One long side of a 5.4 t battery box carries the connector, and that side is yours. Heights are from the box's lower edge, x from its middle, depth inward from the outer face.

The end plates stand 2,932 mm apart. The floor plate meets the wall at heights of 255 to 265, and lifting members below it should be covered. The rim is at 985. A foam seal 40 wide lies on it, centred at a depth of 45, with seven M6 lid screws on that line at a pitch of 478.3 from x = 0.

The connector's flange covers x = ±200 and heights 797 to 917, with M6 screws at x = ±180, height 895. Two 32 mm cables at x = ±50 and two 16 mm hoses at x = ±115 pass through at height 855, and at x = 0 a 14 mm earth lead at height 827 and an 8 mm signal lead at 885. Lugs at x = ±1,410, heights 735 to 760, hang the box from this wall, 13 kN each at 85 mm out from its face. On each lug stands a gusset that is welded to the wall up to height 955. One per vehicle, 40 a year.

The seal needs a flat shelf along the top, and folding it from the wall itself avoids a long weld that would warp it. I laser-cut one blank of 6 mm S355 and bend it once.

The wall is 2,932 mm long and 985 high, so it hangs below the floor and screens the lifting members. The shelf turns inward 70 mm. With a 15 mm inside bend radius it is flat from a depth of 21, while the seal starts at 25. Seven M6 threads are tapped through the shelf for the lid.

For the connector I cut a window 290 by 90 mm with 15 mm corners, from 810 to 900 high. It passes the cables and hoses, and the flange covers it on every side. Two more M6 threads hold the flange. The lugs and their gussets weld to plain plate near the ends. Cut edges are broken by 0.3 mm, since hands reach in here.

CAD program (CadQuery, mm):

```python
"""Plug wall. The box's lower edge is at z = 325 and the wall's outer face at y = 1300; depth runs toward -y."""

import cadquery as cq

EDGE_BREAK = 0.3  # on the cut edges that a hand meets
PACK_X, PACK_Y, PACK_Z, PACK_TOP, PACK_T, PACK_FACE_T = 1475, 1300, 325, 1320, 6, 3
PACK_IN = PACK_X - PACK_FACE_T - PACK_T
LID_LINE = (1435, 1255)
LID_GAP = 7
PACK_LID_SCREWS = [(k * LID_LINE[0] / 3, LID_LINE[1]) for k in range(-3, 4)]
BEARER_Z = 1060
PLUG_H = 70
PLUG_W = 320

PACK_RIM, PACK_LIP = PACK_TOP - PACK_FACE_T - LID_GAP, 70
PLUG_BOLTS = [(s * (PLUG_W / 2 + 20), BEARER_Z + PLUG_H + 90) for s in (-1, 1)]
BEND_R = 15  # inside
BEND_OUT = BEND_R + PACK_T

# wall and lip, bent from one sheet
wall = (
    cq.Workplane("YZ")
    .moveTo(PACK_Y, PACK_Z)
    .lineTo(PACK_Y, PACK_RIM - BEND_OUT)
    .tangentArcPoint((-BEND_OUT, BEND_OUT))
    .lineTo(PACK_Y - PACK_LIP, PACK_RIM)
    .lineTo(PACK_Y - PACK_LIP, PACK_RIM - PACK_T)
    .lineTo(PACK_Y - BEND_OUT, PACK_RIM - PACK_T)
    .tangentArcPoint((BEND_R, -BEND_R))
    .lineTo(PACK_Y - PACK_T, PACK_Z)
    .close()
    .extrude(PACK_IN, both=True)
)
wall = (
    wall.faces("<X or >X or <Y or <Z")
    .edges()
    .filter(lambda edge: edge.Length() > PACK_T + 1e-3)
    .chamfer(EDGE_BREAK)
)

# plug opening
OPEN_W, OPEN_H = PLUG_W - 30, 90
OPEN_Z = BEARER_Z + PLUG_H + 50
opening = (
    cq.Workplane("XZ", origin=(0, PACK_Y, OPEN_Z))
    .rect(OPEN_W, OPEN_H)
    .extrude(PACK_T)
    .edges("|Y")
    .fillet(15)
)
wall = (
    wall.cut(opening)
    .edges(
        cq.selectors.BoxSelector(
            (-OPEN_W / 2 - 1, PACK_Y - PACK_T - 1, OPEN_Z - OPEN_H / 2 - 1),
            (OPEN_W / 2 + 1, PACK_Y + 1, OPEN_Z + OPEN_H / 2 + 1),
        )
    )
    .filter(lambda edge: edge.Length() > PACK_T + 1e-3)
    .chamfer(EDGE_BREAK)
)

# screw holes in the lip, bolt holes beside the opening
lid_holes = cq.Workplane("XY", origin=(0, 0, PACK_RIM)).pushPoints(PACK_LID_SCREWS).circle(3).extrude(-PACK_T)
bolt_holes = cq.Workplane("XZ", origin=(0, PACK_Y, 0)).pushPoints(PLUG_BOLTS).circle(3).extrude(PACK_T)

result = wall.cut(lid_holes).cut(bolt_holes)
```
